Design the cover over the electronics of a robot joint, which a technician takes off for service. The joint's barrel is 116 mm across with a 4 mm wall, and is cut by a plane tilted 24° that crosses the barrel's axis 32 mm above the datum. Three threaded M3 posts end 53.2 mm above the datum, 40 mm from the axis and 120° apart, one of them on the rim's low side. A soft seal on the rim must be held at 2 mm, and a release button 30 mm off the axis rises to 58 mm. People bump into the joint and water splashes it; 600 covers are needed a year.

PC-ABS takes knocks, and 600 pieces a year of one domed shape justify a mould. The wall is 2.5 mm, and the sides have 1.2° of draft so that the cap leaves the tool.

The cap stands on the three posts, not on the seal. Each screw sits in a 6.4 mm well with a 2 mm floor that bears on its post, so the posts set the 2 mm gap however hard the screws are tightened. The wells' walls are 1.5 mm, thinner than the shell, to limit sink marks outside.

A bead thickens the rim by 1.6 mm over 3 mm of height. That stiffens the open edge and makes it 4.1 mm wide, so that at least 2.9 mm of it presses the seal onto the barrel's wall. On the rim's high side the crown's rounding draws the shell inward, while the bead keeps to the barrel: there it stands out 3.4 mm at the rim and 5 mm at its top, and the edge is 5.7 mm wide. The crown is 66 mm high on the axis, which clears the button, and its edge is rounded by 18 mm because people touch it.

The model, in FreeCAD:

```python
"""Large cap."""

import math
import FreeCAD as App
import Part
from FreeCAD import Vector

CLEARANCE = {2.5: 2.9, 3: 3.4, 4: 4.5, 5: 5.5, 6: 6.6, 8: 9}

# z is the joint's axis and points to the cap; the housing's branch leaves along +x at z = 0.
# housing and cap
body_d = 116
rim_z = 32
rim_slope = 24
cap_top = 66
cap_tilt = 6
cap_crown = 400
cap_edge = 18
cap_wall = 2.5
# strain wave gear, hat type, with its crossed roller bearing
race_w = 22
brim_t = 2
spline_z = -55
spline_w = 11
# frameless motor
stack = 15
end_turns = 5.5
# rotor shaft, its bearings (bore, outside, width) and the wire tube
rear_bearing = (35, 47, 7)
# brake, encoders and board
post_r = 40

COVER_T = 1.6
DECK_T = 3
TURNS_GAP = 1
WELL_H = 3.5
GUARD_T = 1.5
POST_L = 8
PLATE_T = 3
BOARD_T = 1.6
PLATE_Z = WELL_H + GUARD_T + POST_L
PLATE_TOP = PLATE_Z + PLATE_T
POST_SCREW = 3
POST_ANGLES = (60, 180, 300)
GASKET_GAP = 2
CAP_DRAFT = 1.2
CAP_BEAD = 1.6
CAP_BEAD_H = 3
CAP_WELL = 6.4
CAP_FLOOR = 2

race_z = spline_z + spline_w
brim_z = race_z + race_w
cover_z = brim_z + brim_t
carrier_z = cover_z + COVER_T
stack_z = carrier_z + TURNS_GAP + end_turns
bearing_z = stack_z + stack + end_turns + TURNS_GAP
deck_z = bearing_z + rear_bearing[2] + DECK_T
board_z = deck_z + PLATE_TOP + POST_L
board_top = board_z + BOARD_T
boss_z = board_top + POST_L


def polar(r, angle):
    return r * math.cos(math.radians(angle)), r * math.sin(math.radians(angle))


def tan(angle):
    return math.tan(math.radians(angle))


def below_rim(lift=0.0):
    """A block that fills the space under the sloping rim plane, raised by so much."""
    size = 4 * body_d
    block = Part.makeBox(size, size, size, Vector(-size / 2, -size / 2, lift - size))
    block.Placement = App.Placement(Vector(0, 0, rim_z), App.Rotation(Vector(0, 1, 0), -rim_slope))
    return block


def cap_radius(z):
    return body_d / 2 - 0.4 - (z - rim_z + body_d / 2 * tan(rim_slope)) * tan(CAP_DRAFT)


def cap_dome(inset=0.0):
    """The cap's drafted barrel under its leaning crown, inset by so much; it runs on below the rim."""
    low, high = -15, cap_top + 15
    lean_x, lean_z = polar(cap_crown, 90 - cap_tilt)
    barrel = Part.makeCone(cap_radius(low) - inset, cap_radius(high) - inset, high - low, Vector(0, 0, low))
    crown = Part.makeCylinder(cap_crown - inset, 2 * body_d, Vector(0, 0, -body_d))
    crown = crown.rotated(Vector(0, 0, 0), Vector(1, 0, 0), 90).translated(Vector(lean_x, 0, cap_top - lean_z))
    dome = barrel.common(crown)
    top = [f for f in dome.Faces if isinstance(f.Surface, Part.Cylinder)][0]
    return dome.makeFillet(cap_edge - inset, top.Edges)


def post_places(z):
    return [Vector(*polar(post_r, angle), z) for angle in POST_ANGLES]


def cap_outside():
    """Dome, rim bead and the three screw wells."""
    low, high = -15, cap_top
    bead = Part.makeCone(cap_radius(low) + CAP_BEAD, cap_radius(high) + CAP_BEAD, high - low, Vector(0, 0, low))
    bead = bead.common(below_rim(GASKET_GAP + CAP_BEAD_H))
    flats = [f for f in bead.Faces if isinstance(f.Surface, Part.Plane)]
    bead = bead.makeFillet(0.8, max(flats, key=lambda f: f.CenterOfMass.z).Edges)

    outside = cap_dome().fuse(bead).removeSplitter()
    outside = outside.cut(below_rim(GASKET_GAP))
    wells = [Part.makeCone(CAP_WELL / 2, CAP_WELL / 2 + 20 * tan(CAP_DRAFT), 20, p) for p in post_places(boss_z + CAP_FLOOR)]
    outside = outside.cut(wells)
    holes = [Part.makeCylinder(CLEARANCE[POST_SCREW] / 2, CAP_FLOOR, p) for p in post_places(boss_z)]
    return outside.cut(holes)


def cap_inside():
    """The room under the cap, less the three bosses that stand on the posts."""
    boss = CAP_WELL / 2 + 0.6 * cap_wall
    places = post_places(boss_z)
    inside = cap_dome(cap_wall).cut([Part.makeCone(boss, boss + 20 * tan(CAP_DRAFT), 20, p) for p in places])

    # where the bosses meet the crown
    roots = []
    for e in inside.Edges:
        if isinstance(e.Curve, Part.Line):
            continue
        c = e.CenterOfMass
        if c.z > boss_z + 0.1 and any(math.hypot(c.x - p.x, c.y - p.y) < boss + 0.5 for p in places):
            roots.append(e)
    return inside.makeFillet(0.3 * cap_wall, roots)


result = cap_outside().cut(cap_inside())
Part.show(result)
```
